On the right deck of a food printer stands the station that caps and wipes the print head. It needs a housing that hides its sides but leaves it open to the head passing above.

Positions are x from the machine's middle, y rearward from the gantry's face, z up from the deck, in mm.

- The deck runs from x 187 to 410, and the housing is to be flush with both edges.
- The station's drip tray fills x 203 to 396, y -177 to -4, up to z 56. Parts in it reach z 90.
- The gantry's right leg stands behind the station, its face at y 0, from x 195 to 400. It may shift by 0.8 mm when the gantry is set square.
- The print head passes at z 67.
- A height sensor in the tray sends its beam to the left at y -169.5, z 64.
- Three M3 screws come up through 3.4 mm holes in the deck at x 240, 310 and 380, y -190.
- Ahead of the housing a bearing plate lies on the deck, x 191 to 221, y -269 to -205. Its screw heads reach z 7.2.
- The station is in place first; the housing must go on and come off without disturbing it.
- Wiped daily. 300 a year.

The housing is a shallow sheet-metal box without floor or rear wall, cut by laser from 1.5 mm DC01, folded and powder-coated. Its corner seams are welded and ground, so that they wipe clean.

The height is 63 mm: above the drip tray, 4 mm under the passing head, and 1 mm under the middle of the sensor's beam, which crosses the left rim. The box must not be made taller. The front stands at y -202, which leaves room ahead of the tray for the row of screws.

The top is cut away from x 201 to 398, 2 mm wider than the tray on each side. This window runs out through the rear edge. Since the station's parts stand taller than the box, a closed frame could only be lowered over them; with an open rear it comes in from the front, held 10 mm above the deck to clear the bearing plate's screws, and is set down just ahead of the gantry's face. The leg is narrower than the box, so the rear stays open beside it, by 6.5 mm on the left and 8.5 mm on the right.

The sides and the rims of the top end at y -1.5. If they ended at y 0, they would leave no gap to the gantry. The screws have only 0.2 mm of play, too little for the paint, the folds and the gantry's shift of 0.8 mm, so the nuts could miss their screws. The gap of 1.5 mm takes the shift and leaves 0.7 mm for paint and folds.

A 20 mm foot, folded inward along the front, carries three self-clinching M3 nuts. The screws come from below, and none shows.

The part in CadQuery (millimetres):

```python
"""Station box."""

import cadquery as cq


def mid(span):
    return sum(span) / 2


def size(span):
    return abs(span[1] - span[0])


COVER_T = 1.5
SEAM = 0.2  # between two flanges at a corner
M3 = 3
CLINCH = {M3: 4.2}  # holes for self-clinching nuts and standoffs
BODY_X = 410
CHANNEL_X = 187
BOX_Y, BOX_H, BOX_WINDOW_X, BOX_WINDOW_Y, BOX_FOOT = -202, 63, (201, 398), -179, 20
BOX_REAR = -1.5  # clear of the gantry, which may shift by 0.8
BOX_SCREWS = [(x, -190) for x in (240, 310, 380)]


def slab(x, y, z):
    return cq.Workplane("XY", origin=(mid(x), mid(y), mid(z))).box(size(x), size(y), size(z))


t, x = COVER_T, (CHANNEL_X, BODY_X)
radius = t  # inside the bends
setback = radius + t
corner = setback + t / 2
front_y = BOX_Y + corner

# top with its two side walls
box = (
    slab(x, (front_y, BOX_REAR), (0, BOX_H))
    .edges("|Y and >Z").fillet(radius + t)
    .cut(
        slab((x[0] + t, x[1] - t), (front_y, BOX_REAR), (0, BOX_H - t))
        .edges("|Y and >Z").fillet(radius)
    )
)

# front wall, relieved at the upper corners and around the foot
foot_x = (x[0] + 6, x[1] - 6)
front = (
    slab(x, (BOX_Y, front_y), (0, BOX_H))
    .edges("<Y and >Z").fillet(radius + t)
    .cut(
        slab(x, (BOX_Y + t, front_y), (0, BOX_H - t))
        .edges("<Y and >Z").fillet(radius)
    )
    .cut(slab((x[0], x[0] + corner), (BOX_Y, front_y), (BOX_H - setback, BOX_H)))
    .cut(slab((x[1] - corner, x[1]), (BOX_Y, front_y), (BOX_H - setback, BOX_H)))
    .cut(slab((foot_x[0] - t, foot_x[1] + t), (BOX_Y, front_y), (0, corner)))
)

# foot, folded inward from the front wall
foot_y = BOX_Y + BOX_FOOT
foot = (
    slab(foot_x, (BOX_Y, foot_y), (0, corner))
    .edges("<Y and <Z").fillet(radius + t)
    .cut(
        slab(foot_x, (BOX_Y + t, foot_y), (t, corner))
        .edges("<Y and <Z").fillet(radius)
    )
)
box = box.union(front).union(foot)

# side walls run on to the seam behind the front wall
for side in ((x[0], x[0] + t), (x[1] - t, x[1])):
    box = box.union(slab(side, (BOX_Y + t + SEAM, front_y), (0, BOX_H - setback)))

box = box.cut(slab(BOX_WINDOW_X, (BOX_WINDOW_Y, 0), (BOX_H - t, BOX_H)))
box = box.cut(cq.Workplane("XY").pushPoints(BOX_SCREWS).circle(CLINCH[M3] / 2).extrude(t))

result = box
```
